A gear motor drives each track of a pool robot through a small gear that meshes inside the wheel, at about 100 rpm and 0.35 N m, or 1.2 N m when the track jams. With the end of the 8 mm output shaft as zero, the shaft has a 6 mm square over its last 11.5 mm and an M4 thread 9 mm deep in its end; the wheel's ring of 64 teeth (module 2, 20 degrees, axle 48 mm away, the gaps between its teeth 3.3 mm wide at the outboard end and widening inboard by 0.6 degrees a side) reaches from 6 mm inboard to 9 mm outboard, and a wall with a 23 mm hole round the shaft lies 7 mm inboard. The gear runs in chlorinated water with fine sand and no grease, and 40,000 are needed a year.

The centre distance leaves 16 teeth. Acetal runs quietly against a plastic ring without grease, and moulding gives teeth and square bore in one shot.

The teeth are 10 mm wide, from 4 mm inboard to 6 mm outboard of the shaft's end, clear of the wall and of the ring's far end. A jam puts 75 N on them, about 21 MPa at the root of a single tooth, which is 2.8 mm thick there without its radii. Sharp corners, of 0.05 mm or so, would raise that to about 37 MPa, and acetal cracks first at such notches. The roots therefore have a radius of 0.5 mm, which holds it to about 27 MPa and ends 0.5 mm short of the ring's teeth. Backlash is 0.6 mm, half of it from the draft of both gears, to leave room for sand and moulding errors.

Torque goes through the square, which needs length in plastic, so a 14 mm hub reaches 7 mm further inboard through the wall's hole. The bore surrounds the square over 11 mm. With the teeth's draft of 0.6 degrees it would have 0.02 mm of play a side at the floor and 0.13 mm at the mouth, so that the torque would bear mostly near the floor. Spread evenly over 4 mm, a jam would put about 32 MPa on the edges of the flats; as the pressure fades toward the mouth, it would be about twice that at the floor, which is acetal's yield strength, and jams would dent the bore. Its draft is therefore 0.1 degrees, which is enough for acetal on a polished core; the play stays under 0.04 mm a side, and nearly 10 mm of the length bears in a jam, with about 26 MPa at the floor.

A 3 mm web lies on the shaft's end, and an M4 screw clamps it there, with its head sunk in an 8.8 mm recess. A ring-shaped recess behind the teeth evens out the walls, so that the teeth cool without sinking.

The part in CadQuery (millimetres):

```python
"""Pinion. z = 0 is the inboard face of its teeth, 4 mm inboard of the shaft's end, and z points outboard."""

import math
import cadquery as cq

WALL = 3
DRAFT = 1
SLIGHT = 0.6
BORE_DRAFT = 0.1  # on a polished core; with more, the torque would bear near the bore's floor alone
CLEAR = 4.3
MODULE = 2
PINION_TEETH = 16
BACKLASH = 0.3
ROOT_R = 0.5  # at the teeth's roots, where acetal would crack from sharp corners
GEAR_X, GEAR_W = 153, 10
SHAFT_SQUARE = 6
SHAFT_END = 157


def tan(degrees):
    return math.tan(math.radians(degrees))


def polar(r, degrees):
    return r * math.cos(math.radians(degrees)), r * math.sin(math.radians(degrees))


def square_bore(start, end):
    """For the square of an output shaft: from its mouth to its floor along +z, with a lead-in."""
    play = 0.02 + (end - start) * tan(BORE_DRAFT)
    side = SHAFT_SQUARE + 2 * play
    square = cq.Sketch().rect(side, side).vertices().fillet(0.3 + play)
    bore = cq.Workplane("XY", origin=(0, 0, start)).placeSketch(square).extrude(end - start, taper=BORE_DRAFT)
    lead_in = (
        cq.Workplane("XY", origin=(0, 0, start - 1))
        .rect(side + 0.9, side + 0.9)
        .extrude(1.5)
        .edges("|Z")
        .fillet(0.3 + play + 0.45)
        .faces(">Z")
        .edges()
        .chamfer(0.5)
    )
    return bore.union(lead_in)


def root_bend(flank, across):
    """The radius between a flank, given from root to tip, and the floor that runs across to the next tooth: three points, the last on the flank."""
    start, middle = flank[0], cq.Edge.makeThreePointArc(*flank).arcCenter()
    along, up, r = (across - start).normalized(), (start + across).normalized(), (start - middle).Length
    arm = start + up * ROOT_R - middle
    run = math.sqrt(arm.dot(along) ** 2 - arm.dot(arm) + (r + ROOT_R) ** 2) - arm.dot(along)
    centre = start + along * run + up * ROOT_R
    foot, top = centre - up * ROOT_R, middle + (centre - middle).normalized() * r
    return [foot, centre + (foot + top - centre * 2).normalized() * ROOT_R, top]


def involute(teeth, root, tip, thick, z, grow=0):
    """The outline of a 20 degree spur gear at height z, a tooth on +x."""
    pitch = MODULE * teeth / 2
    base = pitch * math.cos(math.radians(20))
    low, root, tip = max(base, root) + 0.3, root + grow, tip + grow

    def roll(a):
        return math.tan(a) - a

    def half(r):
        return math.degrees((thick / 2 + grow * 1.1) / pitch + roll(math.radians(20)) - roll(math.acos(min(base / r, 1))))

    flanks = [
        [cq.Vector(*polar(r, 360 * k / teeth + s * half(r))) for r in (root, (low + tip) / 2, tip)]
        for k in range(teeth)
        for s in (-1, 1)
    ]
    flanks = [root_bend(f, flanks[(k + (1 if k % 2 else -1)) % len(flanks)][0]) + f[1:] for k, f in enumerate(flanks)]
    flanks = [f[::-1] if k % 2 else f for k, f in enumerate(flanks)]
    edges = []
    for f, after in zip(flanks, flanks[1:] + flanks[:1]):
        edges += [
            cq.Edge.makeThreePointArc(*f[:3]),
            cq.Edge.makeThreePointArc(*f[2:]),
            cq.Edge.makeLine(f[-1], after[0]),
        ]
    return cq.Wire.assembleEdges(edges).moved(cq.Location(cq.Vector(0, 0, z)))


def pinion_teeth():
    pitch = MODULE * PINION_TEETH / 2
    wires = [
        involute(PINION_TEETH, pitch - 1.25 * MODULE, pitch + MODULE, (math.pi * MODULE - BACKLASH) / 2, z, -z * tan(SLIGHT))
        for z in (0, GEAR_W)
    ]
    groove = (
        cq.Workplane("XZ")
        .polyline([(7.2, 3), (10.8, 3), (11, GEAR_W), (7, GEAR_W)])
        .close()
        .revolve(360, (0, 0, 0), (0, 1, 0))
    )
    return cq.Workplane(obj=cq.Solid.makeLoft(wires, True)).cut(groove)


end = SHAFT_END - GEAR_X
hub = cq.Solid.makeCone(7, 7 - 7 * tan(DRAFT), 7, cq.Vector(0, 0, 0), cq.Vector(0, 0, -1))
recess = cq.Solid.makeCone(4.4, 4.4 + GEAR_W * tan(DRAFT), GEAR_W, cq.Vector(0, 0, end + WALL))

result = (
    pinion_teeth()
    .union(cq.Workplane(obj=hub))
    .cut(cq.Workplane("XY").circle(CLEAR / 2).extrude(GEAR_W))
    .cut(cq.Workplane(obj=recess))
    .cut(square_bore(-7, end))
)
```
